Two springy feelers stand on a toy insect's upper jaw. Something must hold them there and look like part of them: both are painted red.

Datum: the jaw's centre line, and distance up the jaw from the mouth's corner.
- The jaw is flat stainless sheet, 0.5 mm thick, from 3.3 to 8 mm up, between side plates 14 mm apart. It has two slots, 2.25 mm wide and 0.75 mm high, centred 3.5 mm to each side and 5.6 mm up.
- Each feeler is 0.5 mm wire. Its foot lies on the jaw in a U open toward the centre: a leg at 4.8 mm up, from 0.5 to 4 mm off the centre line, and a bend that ends 4.8 mm off it. From 6.4 mm up, the wire turns on up the jaw.
- The feelers get bent aside whenever the toy rolls over. They must not turn or pull out.
- They are soldered on before painting, and the set is then fitted by hand without screws.
- 50,000 a year, indoors.

The feelers' feet need something to hook round and something to press them down. One stamped plate does both. It is DC01, 0.4 mm thick, which folds easily, solders well and is painted anyway.

Two tabs, 2 mm wide, fold down at 3.5 mm to each side. Each passes through the U of a foot and then through its slot. Behind the jaw the last 0.6 mm is bent flat, so the plate clamps the wire against the jaw without screws. The tab fills the U's inside to within 0.05 mm at the bend, so the foot can't slide inward.

The plate is 12.6 mm wide, which leaves 0.7 mm to each side plate. It covers the wire above each U, where it turns up the jaw. Between the tabs an apron, 3.4 mm wide, reaches down to 3.3 mm and pins the inner ends of the lower legs; held at both ends, a foot can't tip off the jaw. Against swinging aside it has only the pinch and the solder, since the U leaves 0.35 mm free above and below the tab. So each wire must be soldered both under the apron and above its U. Gaps of 0.8 mm beside the tabs let them fold without tearing the apron.

The part in FreeCAD (millimetres):

```python
"""Antenna mount."""

import math

import FreeCAD as App
import Part
from FreeCAD import Vector

SHEET = 0.5
RELIEF = 0.8  # gap between each tab and the apron
MOUNT_THICK, MOUNT_WIDTH, MOUNT_FROM, MOUNT_TO = 0.4, 12.6, 3.3, 8.8  # along the upper jaw
MOUNT_TAB_Z, MOUNT_TAB_WIDTH, MOUNT_TAB_AT, MOUNT_TAB_LAP = 3.5, 2, 5.6, 0.6
WIRE_D = 0.5


def rounded(corners):
    """A right-angled polygon with a radius at each corner."""
    arcs = []
    for i, (point, radius) in enumerate(corners):
        before = (corners[i - 1][0] - point).normalize()
        after = (corners[(i + 1) % len(corners)][0] - point).normalize()
        middle = point + (before + after) * (radius * (1 - math.sqrt(0.5)))
        arcs.append((point + before * radius, middle, point + after * radius))
    edges = []
    for i, (start, middle, end) in enumerate(arcs):
        last = arcs[i - 1][2]
        if last.distanceToPoint(start) > 1e-6:
            edges.append(Part.makeLine(last, start))
        if corners[i][1]:
            edges.append(Part.Arc(start, middle, end).toShape())
    return Part.Face(Part.Wire(edges))


def mount_web():
    """X runs across the toy, Y up the jaw."""
    root, half = MOUNT_TAB_AT + MOUNT_THICK * 1.5, MOUNT_WIDTH / 2
    apron = MOUNT_TAB_Z - MOUNT_TAB_WIDTH / 2 - RELIEF
    outline = [
        (Vector(-half, root), 0.4), (Vector(-apron, root), 0), (Vector(-apron, MOUNT_FROM), 1), (Vector(apron, MOUNT_FROM), 1),
        (Vector(apron, root), 0), (Vector(half, root), 0.4), (Vector(half, MOUNT_TO), 0.4), (Vector(-half, MOUNT_TO), 0.4),
    ]
    return rounded(outline).extrude(Vector(0, 0, MOUNT_THICK))


def mount_tab(z):
    """A tab bent down from the web, through the jaw and flat against its far side."""
    x = z - MOUNT_TAB_WIDTH / 2
    root = MOUNT_TAB_AT + MOUNT_THICK * 1.5
    front, back = MOUNT_TAB_AT - MOUNT_THICK / 2, MOUNT_TAB_AT + MOUNT_THICK / 2
    under = -WIRE_D - SHEET
    profile = [
        (Vector(x, root, MOUNT_THICK), 0),
        (Vector(x, front, MOUNT_THICK), MOUNT_THICK * 2),
        (Vector(x, front, under), 0),
        (Vector(x, front - MOUNT_TAB_LAP, under), 0),
        (Vector(x, front - MOUNT_TAB_LAP, under - MOUNT_THICK), 0),
        (Vector(x, back, under - MOUNT_THICK), MOUNT_THICK * 0.9),
        (Vector(x, back, 0), MOUNT_THICK),
        (Vector(x, root, 0), 0),
    ]
    return rounded(profile).extrude(Vector(MOUNT_TAB_WIDTH, 0, 0))


mount = mount_web().multiFuse([mount_tab(z) for z in (-MOUNT_TAB_Z, MOUNT_TAB_Z)])

result = mount.removeSplitter()
Part.show(result)
```
